- Joins the steering handle of a stacker to the upright shaft that it turns.
- Datum: the shaft's flat top. The shaft is 55 mm across, with four M8 threads, 16 deep, at ±14 by ±14.
- Above: two 8 mm cheek plates carry the handle. They stand 63 apart and are welded on with their feet 40 above the datum.
- Below: a fixed cover surrounds the shaft, its top 7 under the datum. The part turns 90° each way over it.
- Leads of 4 and 6 mm cross between the cheeks and go down the shaft's 20 mm bore.
- A driver may pull with 300 N, 450 above the datum.
- The handle must come off from above.
- 150 a year.

This is a thick disc, turned from S235 because the cheeks are welded to it. At 110 mm across, it gives each cheek a seat over 70 mm long, even at the cheek's outer face.

A socket 55 mm wide and 5 deep fits over the shaft and centres the handle, so the screws need not. The disc's underside then turns 2 mm above the cover.

A pull of 300 N at 450 mm makes 135 N m. The two screws farthest from the tipping edge take about 1.5 kN each, far below what an M8 is tightened to. All four go in from above between the cheeks. Their heads sit in counterbores 15 wide and 9 deep, so the top stays flat where the leads cross. Under each head 31 mm of steel remains, and an M8 x 45 reaches 14 mm into the shaft.

The 20 mm bore continues the shaft's own, with its edges chamfered for the leads.

The model, in FreeCAD:

```python
"""Tiller column. Heights are measured from the floor: the datum, the shaft's flat top, lies at z = 847."""

import FreeCAD as App
import Part
from FreeCAD import Vector

SIDES = (-1, 1)
CLEAR = {3: 3.4, 4: 4.5, 5: 5.5, 6: 6.6, 8: 9, 10: 11, 12: 13.5, 16: 17.5}
SWIVEL = dict(bore=55, split=85, outside=120, width=15, inner_pcd=65, outer_pcd=105, screw=5, count=8, start=22.5, sink=(9.5, 5.4))
COLUMN_D, COLUMN_Z0, COLUMN_Z1, COLUMN_BORE, COLUMN_SOCKET = 110, 842, 887, 20, 5
COLUMN_SCREWS = [(a * 14, b * 14) for a in SIDES for b in SIDES]


def stepped(start, steps, edge=0.5, inside=False):
    """Points (radius, z) of a turned skin from steps (diameter, z where it ends), with its proud edges chamfered."""
    points, z, way = [], start, -1 if inside else 1
    for k, (d, end) in enumerate(steps):
        rise = [way * (d - steps[i][0]) / 2 if 0 <= i < len(steps) else 9 for i in (k - 1, k + 1)]
        c0, c1 = (edge if r > edge + 0.2 else 0 for r in rise)
        z += abs(rise[0]) < 0.1  # a slight step is a cone, 1 long
        points += [(d / 2 - way * c0, z), (d / 2, z + c0)][not c0:] + [(d / 2, end - c1), (d / 2 - way * c1, end)][not c1:]
        z = end
    return points


def lathe_section(outside, bore):
    """Half the section of a turned piece, in the plane XZ."""
    points = [Vector(r, 0, z) for r, z in [*outside, *bore[::-1]]]
    return Part.Face(Part.makePolygon(points + points[:1]))


SHAFT_TOP = COLUMN_Z0 + COLUMN_SOCKET
COLUMN_SKIN = stepped(COLUMN_Z0, [(COLUMN_D, COLUMN_Z1)], 1.5)
COLUMN_INSIDE = stepped(COLUMN_Z0, [(SWIVEL["bore"], SHAFT_TOP), (COLUMN_BORE, COLUMN_Z1)], 1, inside=True)

column = lathe_section(COLUMN_SKIN, COLUMN_INSIDE).revolve(Vector(0, 0, 0), Vector(0, 0, 1), 360)
for x, y in COLUMN_SCREWS:
    top, down = Vector(x, y, COLUMN_Z1), Vector(0, 0, -1)
    column = column.cut(Part.makeCylinder(CLEAR[8] / 2, 60, top, down))
    column = column.cut(Part.makeCylinder(7.5, 9, top, down))

result = column
Part.show(result)
```
